- Carries 30 N m from a valve's handle to its ball. Heights are above the ball's centre.
- Ball: 37 mm radius, with a slot 10 mm wide across its bore and its floor at 30.
- Body: 21 mm recess up to 41, then a 16 mm hole up to 43.5. A 1.5 mm washer, bore 16 mm, goes at the top of the recess.
- Packing rings, bore 15.82 mm, from 43.5 to 49.3; above them a gland, bore 16.1 mm, up to 63.5.
- Handle: 4 mm strip, underside at 65.5. It lies along the ball's bore. Its hole is 15.7 mm round with two flats 10 mm apart, which run along the handle. A 14 mm high M14 x 1.5 lock nut holds it down at 20 N m.
- 69 bar from below must never push the stem out, even with the gland off. It can be fitted through the 77 mm chamber.
- Ethanol and caustic; 6,000 a year.

To be safe with the gland off, the stem goes in from inside and has a collar that can't follow it: 20 mm across under a 16 mm hole. At 69 bar the push is 6.9 x 199 mm² = 1.4 kN, little for a collar 2.2 mm thick.

It is turned from 304 bar, then the flats and tang are milled. At 30 N m the flatted drive, the weakest section, sees about 90 MPa in shear. The tang is 9.9 mm thick and ends at 30.5, 0.5 mm clear of the slot's floor.

The handle sits on a plain length of 15.6 mm, not on the thread. Its flats, 9.95 mm apart, are 12 mm wide there, against under 10 mm on an M14 thread. This length is 3.7 mm high, less than the strip, so the nut clamps the handle on the shoulder below. A relief above it gives the threading tool room to run out, and a short cone below leads the packing onto the shank.

The part in CadQuery (millimetres):

```python
"""Stem. The collar keeps it from blowing out; the lever sits below the thread on wide plain flats, clamped on the shoulder under them."""

import cadquery as cq

recess_top = 41
relief_w = 2.5
washer_t = 1.5
stem_thread, stem_flats, stem_top, stem_chamfer = 14, 10, 83.5, 1
stem_d, stem_collar_d, stem_collar_t, tang_w, tang_end = 15.9, 20, 2.2, 9.9, 30.5
drive_d, drive_h, drive_lead, stem_relief_d = 15.6, 3.7, 0.5, 11.7  # the plain, wider length that carries the lever
lever_z = 65.5
lever_play = 0.05
drive_top = lever_z + drive_h
collar_top = recess_top - washer_t

collar_z = collar_top - stem_collar_t
outside = [(0, tang_end), (stem_collar_d, tang_end), (stem_collar_d, collar_top), (stem_d, collar_top), (stem_d, lever_z - drive_lead),
           (drive_d, lever_z), (drive_d, drive_top), (stem_relief_d, drive_top), (stem_relief_d, drive_top + relief_w),
           (stem_thread, drive_top + relief_w), (stem_thread, stem_top - stem_chamfer),
           (stem_thread - 2 * stem_chamfer, stem_top), (0, stem_top)]
stem = (
    cq.Workplane("XZ")
    .polyline([(d / 2, z) for d, z in outside])
    .close()
    .revolve(360, (0, 0), (0, 1))
)

# The flats lie along the ball's bore, the tang across it
flats = (
    cq.Workplane("XY", origin=(0, 0, lever_z))
    .rarray(1, stem_flats - lever_play + stem_d, 1, 2)
    .rect(stem_d, stem_d)
    .extrude(stem_top)
)
tang_sides = (
    cq.Workplane("XY", origin=(0, 0, collar_z))
    .rarray(tang_w + stem_collar_d, 1, 2, 1)
    .rect(stem_collar_d, stem_collar_d)
    .extrude(-collar_z)
)
stem = stem.cut(flats).cut(tang_sides)

result = stem
```
